On each side of a model sailboat's mast, all shrouds end in one rigging screw. Its lower eye needs an anchor in the deck.

- Load: the wind on the sails gives about 8 N m at deck level, and the anchor stands 66 mm from the mast's axis. That makes 120 N, nearly straight up.
- The eye is 2 mm thick and 5 mm across, with a hole for an M2 screw. The screw's axis lies athwartships, 7 mm above the deck's top. The anchor stands beside the eye.
- The deck is 1.5 mm plywood, bonded to a 3 mm plywood beam beneath. Both may be slotted.
- Under the beam, a frame stands 16 mm forward of the screw's axis, and the beam's wide part ends 18 mm aft of it.
- The anchor can be fitted from below, before the deck goes on. Afterwards nobody can reach its underside.

Fresh water and spray; two a year.

Nobody can tighten this anchor later, so it shouldn't depend on a nut or on glue alone. I make it an upside-down T that is pushed up through deck and beam. Its two ears bear under the beam, and epoxy seals and beds it in the slots.

It is laser-cut from 1.5 mm stainless sheet and tumbled. 316 needs no coating in fresh water.

The upright is 8 mm wide. The eye pulls 1.75 mm beside its middle, so at the 2.2 mm hole 210 N mm bend a modulus of 2.2 mm³: 97 MPa, and the pull itself adds 14. Each ear reaches out 10 mm and is 4 mm deep. Half the load at mid-ear gives 60 × 5 = 300 N mm on a modulus of 4 mm³: 75 MPa, well under yield. The ears press on the plywood with 120 / 30 = 4 MPa.

Over the ears it is 28 mm long, which fits between the frame and the beam's end. The top corners are rounded to 3 mm, so they don't catch cords.

CAD program (FreeCAD, mm):

```python
"""Chainplate."""

import FreeCAD as App
import Part
from FreeCAD import Vector

SKIN = 1.5
PLY = 3
CHAINPLATE_W = 8
CHAINPLATE_EAR = 10
TIE_HOLE = 1.6
PLATE_T = 1.5
PLATE_UP = 10.5
PLATE_DOWN = 4
PLATE_HOLE = 7
M2_HOLE = 2.2


def holes(d, *places):
    return [Part.makeCylinder(d / 2, PLATE_T + 2, Vector(x, y, -1)) for x, y in places]


def deck_plate(length, ear, pins, *ties):
    """A stainless plate that is bonded through the deck from below: its ears bear under the beam, at y = -PLY."""
    upright = Part.makeBox(length, PLY + SKIN + PLATE_UP, PLATE_T, Vector(-length / 2, -PLY, 0))
    ears = Part.makeBox(length + 2 * ear, PLATE_DOWN, PLATE_T, Vector(-length / 2 - ear, -PLY - PLATE_DOWN, 0))
    plate = upright.fuse(ears).removeSplitter().Solids[0]

    top = SKIN + PLATE_UP
    corners = [
        e for e in plate.Edges
        if abs(e.CenterOfMass.y - top) < 1e-4 and abs(abs(e.CenterOfMass.x) - length / 2) < 1e-4
    ]
    plate = plate.makeFillet(3, corners)

    for hole in holes(M2_HOLE, *[(x, SKIN + PLATE_HOLE) for x in pins]):
        plate = plate.cut(hole)
    for x, up in ties:
        for hole in holes(TIE_HOLE, (x, SKIN + up)):
            plate = plate.cut(hole)
    return plate


result = deck_plate(CHAINPLATE_W, CHAINPLATE_EAR, (0,))
Part.show(result)
```
